- Conductor that takes 10 A from a clamped supply wire to the thermal release of one breaker pole.
- Datum: the clamping screw's axis, at this part's front face. B is back, U up towards the wire entry, in mm.
- Clamp: a flat screw tip, 2.7 across, presses on the front with about 1,700 N. A steel cage pulls the wire, up to 16 mm², against the back.
- The cage is 5.4 wide inside and spans U -4 to 4. Its inside reaches from B -0.1 to 8.0, of which the wire needs 7. It slides 7 forward.
- The case's end wall begins at U 4.2. A rib stands at B 8 to 9, down to U -5.3, and a wall at B 9 to 10.1, down to U -6.25. Two more ribs leave a slot for the way to the release: one below, with its top at U -7.35, from B 2.5 to 14.6, and one above, with its underside at U -6.25, from B 16.3 to 22.5.
- The release's steel bracket, 4.8 wide, offers a flat top at U -7.3, from B 17.1 to 20.5, for a permanent joint.
- The chamber is 7.2 wide.
- Up to 110 °C near the release; 1,000,000 a year.

An L of copper strip, 1 x 4.8 mm, joins clamp and release without a separate lead. It is cut from slit strip and bent once, with an inner radius of 0.8 mm.

- **Section:** 10 A in 4.8 mm² is 2.1 A/mm², so it adds hardly any heat to the release.
- **Thickness:** 1 mm leaves the wire its full 7 mm in the cage. The screw's tip gives 1,700 / 5.7 = 300 MPa and will mark the copper, so repeated tightening is to be tested.
- **Width:** 4.8 mm passes the 5.4 mm cage with 0.3 mm on each side.
- **Strap:** it runs back with its top at U -6.3, just under the wall and 2.3 mm below the cage, which slides clear of it. The end of an inserted wire stops on it, and the rib 0.05 mm below takes the push.
- **Joint:** the strap overlaps the bracket's flat by 2.4 mm, which gives 11.5 mm² for brazing.

The clamping end is tinned against corrosion, and the other end stays bare for the braze.

CAD program (build123d, mm):

```python
"""Upper left terminal, drawn in the breaker's frame: X = B - 24.5, Y = U + 79, and Z = 0 is the middle of the strip's width."""

from math import cos, radians, sin
from build123d import *

HEIGHT = 85
MID = HEIGHT / 2
PLAY = 0.1
PLATE_FRONT, STAGGER = -24.5, 6.6
PLATE_X = {-1: PLATE_FRONT, 1: PLATE_FRONT + STAGGER}  # left pole, right pole
PLATE_T, PLATE_W, PLATE_END, BEND_R = 1, 4.8, 2, 0.8
CAGE_T = 1
CAGE_W = 7.4
CAGE_LONG = 8
CAGE_R = 0.5
CAGE_OPEN = 7
CAGE_LAP = 0.05
CAGE_BACK = PLATE_T + CAGE_OPEN + CAGE_T
THREAD = 3.5
PIVOT = (-43, MID)
FINGER_AT, FINGER_ANGLE, FINGER_R = 16.5, 50, 1
STRIP_W = 7
COIL_X = -31
COIL_Y = 17.05
YOKE_T, YOKE_BACK, YOKE_END, YOKE_LOW, YOKE_TOP = 1, -36.1, -27.3, 15.2, 37
SLEEVE_D = 4.6
NECK_D = 3.6
CONTACT_TOP = 39.7
CONTACT_BACK = -18.5
CAL_LONG = 6
BIMETAL_T, BIMETAL_W, BIMETAL_SLANT, BIMETAL_GAP, BIMETAL_OVER, BIMETAL_FOOT = 0.6, 4.2, 26, 0.4, 1.8, 68.5
RUNNER_T, RUNNER_X, RUNNER_LOW, RUNNER_TOP, RUNNER_HORN = 1, -2.7, 16, 71.2, (-17, 49, 53.8)
LEG_X, LEG_LOW, STRAP_END = RUNNER_X - CAL_LONG, 64.5, -5
STRAP_Y = RUNNER_TOP + (PLATE_T + RUNNER_T) / 2


def polar(r, angle, about=(0, 0)):
    return about[0] + r * cos(radians(angle)), about[1] + r * sin(radians(angle))


def turned(point, angle, about=(0, 0)):
    """A point (with its corner radius, if it has one) of a frame that is turned by angle and stands at about."""
    return (*polar(point[1], angle + 90, polar(point[0], angle, about)), *point[2:])


def outline(*points):
    """A face from corners (x, y) or (x, y, radius)."""
    area = sum(a[0] * b[1] - a[1] * b[0] for a, b in zip(points, points[1:] + points[:1]))
    face = Face(Wire.make_polygon([p[:2] for p in (points if area > 0 else points[::-1])]))
    for p in (p for p in points if len(p) > 2):
        face = face.fillet_2d(p[2], [face.vertices().sort_by_distance((*p[:2], 0))[0]])
    return face


FINGER = polar(FINGER_AT, FINGER_ANGLE)


def upper_path(side):
    x = PLATE_X[side] + PLATE_T / 2
    return [(x, HEIGHT - PLATE_END), (x, STRAP_Y), (STRAP_END, STRAP_Y)]


def lower_path(side):
    x, coil = PLATE_X[side] + PLATE_T / 2, PLATE_FRONT + PLATE_T / 2
    return [(x, PLATE_END), *([(x, 12.6), (coil, 12.6)] if side > 0 else []), (coil, COIL_Y + 3)]


CAGE_X, CAGE_Y = (CAGE_W - CAGE_T) / 2, -PLAY - CAGE_T / 2
BIMETAL_TIP = turned((-BIMETAL_OVER, -FINGER_R - BIMETAL_GAP - BIMETAL_T / 2), BIMETAL_SLANT, turned(FINGER, 0, PIVOT))
BIMETAL_X = LEG_X - (RUNNER_T + BIMETAL_T) / 2
BIMETAL_LONG = (BIMETAL_X - BIMETAL_TIP[0]) / cos(radians(BIMETAL_SLANT))


def on_bimetal(along, over=0):
    return turned((along, over), BIMETAL_SLANT, BIMETAL_TIP)


STRIPS = {
    "Upper left terminal": (upper_path(-1), PLATE_T, PLATE_W, BEND_R),
    # The strips from here on are other parts of the breaker, which this program does not build
    "Upper right terminal": (upper_path(1), PLATE_T, PLATE_W, BEND_R),
    "Lower left terminal": (lower_path(-1), PLATE_T, PLATE_W, BEND_R),
    "Lower right terminal": (lower_path(1), PLATE_T, PLATE_W, BEND_R),
    "Fixed contact": ([(PLATE_FRONT + PLATE_T / 2, 31), (PLATE_FRONT + PLATE_T / 2, CONTACT_TOP - PLATE_T / 2),
                       (CONTACT_BACK - PLATE_T / 2, CONTACT_TOP - PLATE_T / 2), (CONTACT_BACK - PLATE_T / 2, RUNNER_LOW)], PLATE_T, STRIP_W, BEND_R),
    "Arc runner": ([(RUNNER_X, RUNNER_LOW), (RUNNER_X, 42), RUNNER_HORN[:2], RUNNER_HORN[::2], (RUNNER_X, RUNNER_HORN[2]),
                    (RUNNER_X, RUNNER_TOP), (LEG_X, RUNNER_TOP), (LEG_X, LEG_LOW)], RUNNER_T, PLATE_W, BEND_R),
    "Bimetal": ([BIMETAL_TIP, on_bimetal(BIMETAL_LONG), (BIMETAL_X, BIMETAL_FOOT)], BIMETAL_T, BIMETAL_W, BEND_R),
    "Yoke": ([(YOKE_END, YOKE_LOW + YOKE_T / 2), (YOKE_BACK + YOKE_T / 2, YOKE_LOW + YOKE_T / 2),
              (YOKE_BACK + YOKE_T / 2, YOKE_TOP - YOKE_T / 2), (YOKE_END, YOKE_TOP - YOKE_T / 2)], YOKE_T, STRIP_W, CAGE_R),
    "Cage": ([(CAGE_Y, CAGE_X - CAGE_T / 2 - 0.35), (CAGE_Y, -CAGE_X), (CAGE_BACK - CAGE_T / 2, -CAGE_X), (CAGE_BACK - CAGE_T / 2, CAGE_X),
              (CAGE_Y - CAGE_T - CAGE_LAP, CAGE_X), (CAGE_Y - CAGE_T - CAGE_LAP, -CAGE_X)], CAGE_T, CAGE_LONG, CAGE_R)}
STRIP_HOLES = {"Yoke": [((COIL_X, YOKE_LOW + YOKE_T / 2), (0, 1), SLEEVE_D + PLAY), ((COIL_X, YOKE_TOP - YOKE_T / 2), (0, 1), NECK_D - 0.06)],
               "Arc runner": [((-9, RUNNER_HORN[2]), (0, 1), 2)],  # for the die's pilot
               "Cage": [((CAGE_Y - CAGE_T / 2, 0), (1, 0), THREAD)]}


def skin(path, thick, radius):
    """The corners of a bent strip's left face."""
    ways = [(Vector(b) - Vector(a)).normalized() for a, b in zip(path, path[1:])]
    corners = []
    for point, a, b in zip(path, ways[:1] + ways, ways + ways[-1:]):
        p = Vector(point) + Vector(0, 0, thick / 2).cross(a + b) / (1 + a.dot(b))
        corners.append((p.X, p.Y) if a == b else (p.X, p.Y, radius + (a.cross(b).Z < 0) * thick))
    return corners


def strip_section(path, thick, radius):
    return outline(*skin(path, thick, radius), *skin(path[::-1], thick, radius))


def make_strip(name):
    path, thick, wide, radius = STRIPS[name]
    with BuildPart() as strip:
        with BuildSketch():
            add(strip_section(path, thick, radius))
        extrude(amount=wide / 2, both=True)
        for at, axis, d in STRIP_HOLES.get(name, []):
            with Locations(Plane((*at, 0), z_dir=(*axis, 0))):
                Cylinder(d / 2, 3 * thick, mode=Mode.SUBTRACT)
    return strip.part


result = [make_strip(name) for name in STRIPS if name == 'Upper left terminal'][0]
```
